One track of a pool robot is driven by a pinion that must also stand still while its shaft keeps turning inside it. Take the web of the drive wheel as datum and count inward. The wheel's ring gear, 46 teeth of module 1.5, lies 24 mm off the shaft's axis; its teeth take up the first 14.5 mm. A plastic bush sits from 22.8 to 35.5 mm, its bore tapering from 16.1 to 15.9 mm. Between fixed dogs at 53.5 mm and a turning hub at 75.1 mm, a coupling with a hexagonal bore, 13.3 mm across flats at the hub's end, slides on the pinion. The shaft is round, 7.9 mm, at 140 rpm. Torque is 1.5 N m rated and 1.95 N m at the motor's current limit, in sandy water. We need 20,000 yearly.

Three jobs share one axis, so I make one long piece: teeth, then a bearing hub, then a hexagon for the coupling.

With 46 teeth in the wheel, an offset of 24 mm at module 1.5 leaves 46 − 32 = 14 teeth. They are 13 mm wide, because at 1.95 N m the tooth force is 186 N and the root sees 186 / (13 × 1.5 × 0.28) = 34 MPa. Acetal takes that in short bursts, not all day, so the motor's current limit must not be raised. The rated 1.5 N m makes 26 MPa.

The hub is 16 mm at the teeth and tapers by 0.6° a side, like the bush, which keeps about 0.3 mm of play along it. The hexagon tapers too, from 13.2 to 12.75 mm, so the whole piece leaves the mould endways.

A 12 mm pad beyond the teeth stops 0.6 mm short of the wheel's web, which keeps the pinion in.

The bore is 74 mm long. Moulded solid, the piece would be 16 mm thick and more, and acetal shrinks into voids there. So two cores meet in the middle, each tapering from 7.8 to 7 mm, and the bore is then drilled out and reamed to 8 mm, 0.1 mm over the shaft.

CAD program (build123d, mm):

```python
"""Steering pinion, loose on the round shaft; its hexagon carries the coupling, here called the sliding dog.

x runs outward along the shaft's axis. The drive wheel's web, from which the brief counts inward, lies at x = 176.5 (RING_WEB)."""

import math
from build123d import *

FINE_DRAFT = 0.6  # degrees a side, on teeth, hub and hexagon
RUN_PLAY = 0.3
RING_M = 1.5
PINION_TEETH = 14
RING_FACE = 13
BACKLASH = 0.3
SHAFT_D = 8
PINION_X = 162
SLEEVE_HEX = 13
TRUNNION_D = 16
RING_WEB = PINION_X + RING_FACE + 1.5
SHAFT_PLAY = 0.6  # between the pad and the wheel's web, so that they don't jam when the robot's width varies
PINION_END = RING_WEB - SHAFT_PLAY
DOG_H = 3.2
DOG_PLAY = 0.2
WEB_T = 2.6
FORK_T, FORK_PLAY, STROKE = 2.28, 0.3, 7  # of the fork that shifts the sliding dog: thickness, play on each side, stroke
DOG_TRAVEL = STROKE - FORK_PLAY  # it has left the hub before it meets the backstop
STOP_FLOOR_X = 123
DOG_X1 = STOP_FLOOR_X - DOG_PLAY - DOG_TRAVEL - DOG_H  # the outer and the inner face of the sliding dog, at rest
DOG_X0 = DOG_X1 - 2 * (WEB_T + FORK_PLAY) - FORK_T
DOG_HUB_X = DOG_X0 - DOG_H - DOG_PLAY
SIDE = Plane.YZ
CUT = Mode.SUBTRACT
CENTRE = (0, 0)


def slope(degrees):
    return math.tan(math.radians(degrees))


def outline(corners, grow=0):
    """A closed wire through corners (u, v) or (u, v, radius), moved outward by grow."""
    points = [Vector(*c[:2]) for c in corners]
    hand = math.copysign(1, sum(points[i - 1].cross(p).Z for i, p in enumerate(points)))
    bends = []
    for i, p in enumerate(points):
        a, b = (p - points[i - 1]).normalized(), (points[(i + 1) % len(points)] - p).normalized()
        turn = math.atan2(a.cross(b).Z, a.dot(b))
        p += Vector(a.Y + b.Y, -a.X - b.X) * (hand * grow / (1 + a.dot(b)))
        r = max(corners[i][2] + grow * math.copysign(1, turn * hand), 0.3) if len(corners[i]) > 2 else 0
        reach = r * math.tan(abs(turn) / 2)
        bends.append((p - a * reach, p + (b - a).normalized() * (r / math.cos(turn / 2) - r) if r else None, p + b * reach))
    edges = []
    for i, (start, middle, end) in enumerate(bends):
        edges.append(Edge.make_line(bends[i - 1][2], start))
        if middle is not None:
            edges.append(Edge.make_three_point_arc(start, middle, end))
    return Wire(edges)


def sketch(plane, corners, level=0, grow=0):
    return Face(plane.offset(level) * outline(corners, grow))


def circles(plane, places, d, level=0):
    return [Face(Wire.make_circle(d / 2, Plane(plane.from_local_coords((*at, level)), plane.x_dir, plane.z_dir))) for at in places]


def tiers(plane, corners, levels):
    """A solid through one outline at several levels (offset, grow), with straight flanks between them."""
    return Solid.make_loft([plane.offset(at) * outline(corners, grow) for at, grow in levels], ruled=True)


def prism(plane, corners, start, end, draft=0, grow=0):
    """An outline carried from start to end along the plane's normal; draft narrows it on the way."""
    if draft:
        return tiers(plane, corners, [(start, grow), (end, grow - abs(end - start) * slope(draft))])
    return Solid.extrude(sketch(plane, corners, start, grow), plane.z_dir * (end - start))


def post(plane, at, d, start, end, draft=FINE_DRAFT):
    """A boss or hole of diameter d at start; draft narrows it toward end."""
    foot = Plane(plane.from_local_coords((*at, start)), plane.x_dir, plane.z_dir * math.copysign(1, end - start))
    height = abs(end - start)
    return Solid.make_cone(d / 2, d / 2 - height * slope(draft), height, foot) if draft else Solid.make_cylinder(d / 2, height, foot)


def teeth(module, count, tip, root, thinner):
    """The outline of an involute gear with a tooth on +u; tip and root count in modules."""
    pitch = module * count / 2
    base = pitch * math.cos(math.radians(20))
    def involute(r):
        angle = math.acos(min(base / r, 1))
        return math.degrees(math.tan(angle) - angle)
    def half(r):
        return math.degrees((math.pi * module / 2 - thinner) / (2 * pitch)) + involute(pitch) - involute(r)
    low, high = pitch - root * module, pitch + tip * module
    start = max(low, base)
    edges = []
    for k in range(count):
        a, step = 360 * k / count, 360 / count
        up, down = ([polar(r, a + side * half(r)) for r in (start, (start + high) / 2, high)] for side in (-1, 1))
        feet = polar(low, a - half(low)), polar(low, a + half(low))
        edges += [Edge.make_three_point_arc(*up), Edge.make_line(up[2], down[2]), Edge.make_three_point_arc(*down[::-1]), Edge.make_line(feet[1], polar(low, a + step - half(low)))]
        if low < start:
            edges += [Edge.make_line(feet[0], up[0]), Edge.make_line(down[0], feet[1])]
    return Face(Wire(edges))


def ring_stage_teeth(count, tip, root, thinner, end):
    """Teeth from x = 0 to end, drafted, with their true size in the middle of the face."""
    def section(x):
        less = (x - RING_FACE / 2) * slope(FINE_DRAFT)
        return SIDE.offset(x) * teeth(RING_M, count, tip - less / RING_M, root + less / RING_M, thinner + 2.4 * less).outer_wire()
    return Solid.make_loft([section(0), section(end)], ruled=True)


def hexagon(across, turn=0):
    return [polar(across / math.sqrt(3), a + turn) for a in range(0, 360, 60)]


def pinion_blank(start):
    """Teeth, a hub that runs in the bush, and a pad by which the drive wheel's web keeps it in."""
    with BuildPart() as pinion:
        add(Pos(PINION_X, 0, 0) * ring_stage_teeth(PINION_TEETH, 1, 1.25, BACKLASH / 2, RING_FACE))
        add(post(SIDE, CENTRE, TRUNNION_D, PINION_X, start))
        extrude(circles(SIDE, [CENTRE], SHAFT_D + 4, PINION_X + RING_FACE), PINION_END - PINION_X - RING_FACE)
    return pinion.part


with BuildPart() as pinion:
    add(pinion_blank(STOP_FLOOR_X))
    add(prism(SIDE, hexagon(SLEEVE_HEX), STOP_FLOOR_X, DOG_HUB_X + RUN_PLAY, FINE_DRAFT, 0.1))
    extrude(circles(SIDE, [CENTRE], SHAFT_D, DOG_HUB_X), PINION_END - DOG_HUB_X, mode=CUT)  # reamed

result = pinion.part
```
